- Round white cap on each side of a toy robot's knees. It hides a screw and looks like a joint, though the knee doesn't move.
- 240,000 a year; the same piece must fit the inner and outer side of both legs.
- Datum: the cap's centre, level with the floor of a round pocket in the shin.
- Pocket: 22.3 mm across, but it takes only the cap's lower part. The rest stands over the thigh, which lies more than 2 mm lower on the leg's inner side. One 2.6 mm hole in the shin lies 6 mm from the centre.
- Screw well: 4.6 mm across, 7.8 mm from the centre; on one side of each knee it holds the screw's head.
- Room: the other leg's cap faces this one, so at most 15 mm high.
- Loads: picking fingers and knocks on the floor. It must not come off.

One cap for four places means a round body that doesn't care which side it is on. A single off-centre peg then fixes its angle.

The cap is 22 mm across, with 0.15 mm of gap in its pocket, so a fingernail finds no edge there. Over the inner thigh the rim stands free, so the cement has to pass a pull test. It rises to 8.5 mm, which leaves wide room between the legs. The middle is dished to look like a bearing, and 20 small flutes run round the cone.

It is white ABS, moulded as a shell about 1.5 mm thick, so the thick-looking hub shows no sink marks, except perhaps over the peg. Its solid root is 2.5 mm thick under a wall of 1.7 mm, and can draw a small dimple in the ring above it. If the first mouldings show one, the peg must become a cross with arms 1 mm thick. The cap covers the screw well. The rim, 1.4 mm wide, stands on the pocket's floor and takes the cement.

The peg is 2.4 mm thick and reaches 1.5 mm past the rim into the hole. The mould fills through its tip, so the gate's mark is hidden once the cap is on.

The model, in build123d:

```python
"""Knee disc."""

import math
from build123d import *

def slope(degrees):
    return math.tan(math.radians(degrees))


TRIM_WALL = 1.4  # caps and trims
BOSS_DRAFT = 0.6  # bosses, wells and ribs
PEG_D = 2.4
KNEE_D = 22
KNEE_H = 8.5
KNEE_PEG_R = 6


def post(at, d, z0, z1, draft=BOSS_DRAFT):
    """A round boss or core pin, d across at its tip z1 and wider toward its root z0."""
    foot, height = Plane((*at[:2], z0), z_dir=(0, 0, z1 - z0)), abs(z1 - z0)
    return Solid.make_cone(d / 2 + height * slope(draft), d / 2, height, foot) if draft else Solid.make_cylinder(d / 2, height, foot)


def turned(profile, place=Plane.XY):
    """A body of revolution about the z axis of place. Profile points are (r, z); (r, z, radius) is reached by an arc."""
    with BuildPart() as body:
        with BuildSketch(Plane.XZ):
            with BuildLine():
                for a, b in zip(profile, profile[1:] + profile[:1]):
                    RadiusArc(a[:2], b[:2], b[2]) if len(b) > 2 else Line(a[:2], b[:2])
            make_face()
        revolve(axis=Axis.Z)
    return place.location * body.part.solid()


r = KNEE_D / 2
with BuildPart() as disc:
    add(turned([(0, KNEE_H - 0.6), (4.2, KNEE_H - 1.2, 15), (5.4, KNEE_H), (6.8, KNEE_H), (r - 0.2, 3), (r, 0), (r - TRIM_WALL, 0),
                (r - TRIM_WALL - 0.2, 2.5), (6, KNEE_H - 1.7), (4.6, KNEE_H - 2.6), (0, KNEE_H - 2.2)]))
    add(post((0, -KNEE_PEG_R), PEG_D - 0.03, KNEE_H - 1.1, -1.5))
    flute = Solid.make_box(1, 0.6, 8, Plane((r - 0.45, -0.3, 2.7), x_dir=(0.81, 0, 0.59), z_dir=(-0.59, 0, 0.81)))
    with PolarLocations(0, 20):
        add(flute, mode=Mode.SUBTRACT)

result = disc.part
```
